A video receiver of 176 g lies on the printed shelf of a tracker's tilting head, against a stop at its front. Hold it from behind, down and forward, so that it stays put when the head points at the zenith. It must come off with one tool.

Datum: the shelf's top and the receiver's rear face. The receiver's top is 25.5 above the shelf. The shelf goes on 12 mm behind the rear face and has two holes for M3 screws from below, 5.7 behind that face and 22.5 apart; the screws stand 3.5 out of it. A 7.5 mm cable loom crosses above the receiver's rear edge from front to back, its middle 35 above the shelf and, seen from behind, 2.5 to the left of the right-hand hole. Anchor it here, 2.8 behind the rear face, with a 2.5 mm cable tie against a 20 N tug. Outdoors, 300 a year.

The receiver weighs under 2 N, so the loom decides the size. A 20 N tug at 35 mm bends the post with 20 x 30 = 600 N mm just above its foot. With a section of 15 x 6 mm that is 600 / 90 = 6.7 MPa, low for PETG if the layers do not peel. The clip is therefore printed solid on its side, and the layers run along post and hook.

The hook reaches 5 mm over the receiver's top, and its nose is square. The clip's upper rear edge, where the loom leaves, is rounded by 2 mm. The foot is 5 mm thick and 33.5 long, and holds two brass M3 inserts from below. The tug puts about 20 x 35 / 5.8 = 120 N on the two together. A 5 mm radius blends the post into the foot's longer side.

An eye of 3 x 1.5 mm runs across the post just above the receiver. The tie passes through it and draws the loom down on the clip's top, so the pull ends here and not at a plug.

The part in CadQuery (millimetres):

```python
"""Receiver clip. The shelf's top lies at z = 39 and the receiver's rear face at y = -21.5, with the receiver toward +y."""

import math

import cadquery as cq

insert_length = 4
shelf_back = -33.5
shelf_top = 39
receiver_y = (-22.5, 74.5)
receiver_height = 26.5
bezel_proud = 1
clip_x, clip_width, clip_thickness, clip_hook, clip_foot = 11.5, 15, 6, 5, (-11.5, 22, 5)
clip_screws = [(-6, -27.2), (16.5, -27.2)]
tie_width, tie_thickness = 2.5, 1
loom_at = (14, -24.3, 74)
clip_eye_z = 67.5


def block(x, y, z):
    return cq.Workplane("XY").box(x[1] - x[0], y[1] - y[0], z[1] - z[0], centered=False).translate((x[0], y[0], z[0]))


case_y = (receiver_y[0] + bezel_proud, receiver_y[1] - bezel_proud)
case_z = (shelf_top + bezel_proud, shelf_top + receiver_height - bezel_proud)
tie_room = (tie_width + 0.5, tie_thickness + 0.5)

back, top = case_y[0] - clip_thickness, case_z[1] + clip_thickness
hook = (
    cq.Workplane("YZ", origin=(clip_x, 0, 0))
    .polyline([
        (back, shelf_top),
        (case_y[0], shelf_top),
        (case_y[0], case_z[1]),
        (case_y[0] + clip_hook, case_z[1]),
        (case_y[0] + clip_hook, top - 2.5),
        (back, top),
    ])
    .close()
    .extrude(clip_width / 2, both=True)
    .edges("|X").edges(">Z").fillet(2)
)

left, foot = clip_x - clip_width / 2, shelf_top + clip_foot[2]
base = block(clip_foot[:2], (shelf_back + 0.5, case_y[0]), (shelf_top, foot)).edges("|Z").fillet(1.5)

# the blend from foot to post
reach = clip_foot[2] * math.sqrt(0.5)
blend = (
    cq.Workplane("XZ", origin=(0, case_y[0], 0))
    .moveTo(left - clip_foot[2], foot)
    .lineTo(left, foot)
    .lineTo(left, foot + clip_foot[2])
    .threePointArc(
        (left - clip_foot[2] + reach, foot + clip_foot[2] - reach),
        (left - clip_foot[2], foot),
    )
    .close()
    .extrude(clip_thickness)
)

# eye for the loom's tie
eye = block(
    clip_foot[:2],
    (loom_at[1] - tie_room[0] / 2, loom_at[1] + tie_room[0] / 2),
    (clip_eye_z - tie_room[1], clip_eye_z),
)
screws = cq.Workplane("XY", origin=(0, 0, shelf_top)).pushPoints(clip_screws).circle(4 / 2).extrude(insert_length)

result = hook.union(base).union(blend).cut(eye).cut(screws)
```
